The feed hose of a pool cleaner must click onto a mast, swivel on it under 2 bar, and come off at the push of a button. Design the body. Heights are from the mast's tip, up positive, mm.

- Mast: 30 across up to -25, then 24 up to -17.7; a groove for the latch, 20 across, from -17.5 to -14.9; then 22.6 up to -13.4, narrowing to 18.6 from -10.5 to the tip. An O-ring, 15.6 x 1.8, sits at -4.7.
- Latch: a plate 27.8 wide and 2.4 thick at the button, underside there at -17.3, slides 1.8 across the axis. It tapers evenly to 27.2 x 1.8 at its far end, 15.5 beyond the axis. Its button, 18 across, is centred at -9; the button's back is 18.2 from the axis when released and must stop after the travel. A spring, 5.8 across, acts at -6, from 11.6 to 18.2 off the axis.
- Hose: 5/8 inch bore, held by a nut with an M24 x 1.5 thread, 13 long, whose lower end is at 10.

Water pushes the body up with 56 N; 50 l/min pass. Moulds can't unscrew. 40,000 a year.

The latch plate has to hold 56 N for years in water without the slot creeping open, so I choose glass-filled PBT, injection moulded.

The mould splits through the axis and opens along the latch's travel. Its halves form the slot, 28.1 x 2.55 mm at the axis, which leaves the plate, 2.07 mm thick there, 0.48 mm of play. A slide from below forms the stepped bore: 24.2 mm over the mast's body, then 18.9 mm where the O-ring seals and turns.

The body is 32.8 mm across at the latch. That puts its side 16.4 mm from the axis, and the button stops there after 1.8 mm. A small boss seats the spring. An arch over the button reaches just past its back.

Above, a barb 17.6 mm across stretches the 15.9 mm hose. The mould's halves form the thread for the nut too: it is an outside thread, and they part through its axis, so nothing has to unscrew. The narrowest bore is 12 mm, where 50 l/min run at 7.4 m/s.

The model, in CadQuery:

```python
"""Connector. z runs up along the mast's axis, and the mast's tip, from which the brief counts its heights, lies at z = 266. The button is on the +x side."""

import math
import cadquery as cq

DRAFT = 0.7
SLOPE = math.tan(math.radians(DRAFT))
LATCH_Z = 248.7
LATCH_T = 2.4
NIPPLE_R = 9.3
BUTTON_X = 18.2
BUTTON_Z = 257
BUTTON_R = 9
LATCH_TRAVEL = 1.8
FEED_THREAD = 24
HOOD_GAP, HOOD_T, HOOD_X = 0.5, 1.8, 19  # the arch over the button

LATCH_W = 13.9
CONNECTOR_FOOT = 242
CONNECTOR_TOP = 304
NUT_Z = 276
NUT_THREAD = 13
SPRING_Z = 260
SPRING_SEAT = 11.6


def turned(profile):
    """An (r, z) profile revolved about the mast's axis."""
    return cq.Workplane("XZ").polyline(profile).close().revolve(360, (0, 0), (0, 1))


def cone_along_x(x0, r0, x1, r1, z):
    """A cone about the line along x at height z, from radius r0 at x0 to r1 at x1."""
    return cq.Workplane(obj=cq.Solid.makeCone(r0, r1, x1 - x0, cq.Vector(x0, 0, z), cq.Vector(1, 0, 0)))


def drafted(width, z0, z1, length, slope=SLOPE):
    """A block from x = 0 out to length, z0 to z1 high at its root, narrowing by slope on each side."""
    height, narrowing = z1 - z0, 2 * slope * length
    return (
        cq.Workplane("YZ", origin=(0, 0, (z0 + z1) / 2))
        .rect(width, height)
        .workplane(offset=length)
        .rect(width - narrowing, height - narrowing)
        .loft(ruled=True)
    )


def connector_bore():
    return turned([(0, CONNECTOR_FOOT), (12.7, CONNECTOR_FOOT), (12.2, CONNECTOR_FOOT + 1), (12.1, 253), (NIPPLE_R + 0.25, 256.5), (NIPPLE_R + 0.15, 266.5), (8, 268), (7.8, 285), (6.2, 289), (6, CONNECTOR_TOP), (0, CONNECTOR_TOP)])


r, block = FEED_THREAD / 2, BUTTON_X - LATCH_TRAVEL
shape = [(0, CONNECTOR_FOOT), (block - 1, CONNECTOR_FOOT), (block, CONNECTOR_FOOT + 1.5), (block, 254), (13.4, 257), (13.2, 266), (10.8, 269), (10.8, NUT_Z - 1), (r, NUT_Z), (r, NUT_Z + NUT_THREAD - 0.3), (r - 0.3, NUT_Z + NUT_THREAD),
         (r - 1.2, NUT_Z + NUT_THREAD), (8.3, NUT_Z + NUT_THREAD + 1), (8.1, CONNECTOR_TOP - 8), (8.8, CONNECTOR_TOP - 7.8), (7.6, CONNECTOR_TOP), (0, CONNECTOR_TOP)]  # M24 x 1.5, and a barb for 5/8 inch hose
slot = drafted(2 * (LATCH_W + 0.15), LATCH_Z - 0.1, LATCH_Z + LATCH_T + 0.05, 18, -0.01)
inner, outer = BUTTON_R + HOOD_GAP, BUTTON_R + HOOD_GAP + HOOD_T
hood = (
    cone_along_x(3, outer + 0.2, HOOD_X, outer, BUTTON_Z)
    .faces(">X")
    .edges()
    .fillet(0.7)
    .cut(cone_along_x(3, inner - 0.1, HOOD_X, inner + 0.1, BUTTON_Z))
    .intersect(drafted(30, LATCH_Z + LATCH_T + 1.3, NUT_Z, HOOD_X + 1))
)
spring_boss = cone_along_x(10, 4.8, 15, 4.6, SPRING_Z)
spring_pocket = cone_along_x(SPRING_SEAT, 3.2, 16, 3.3, SPRING_Z)

body = (
    turned(shape)
    .edges(cq.selectors.NearestToPointSelector((0, 0, 254)))
    .fillet(2)
    .edges(cq.selectors.NearestToPointSelector((0, 0, 266)))
    .fillet(3)
    .union(hood)
    .union(spring_boss)
    .cut(connector_bore())
    .cut(spring_pocket)
    .cut(slot)
    .cut(slot.rotate((0, 0, 0), (0, 0, 1), 180))
)

result = body
```
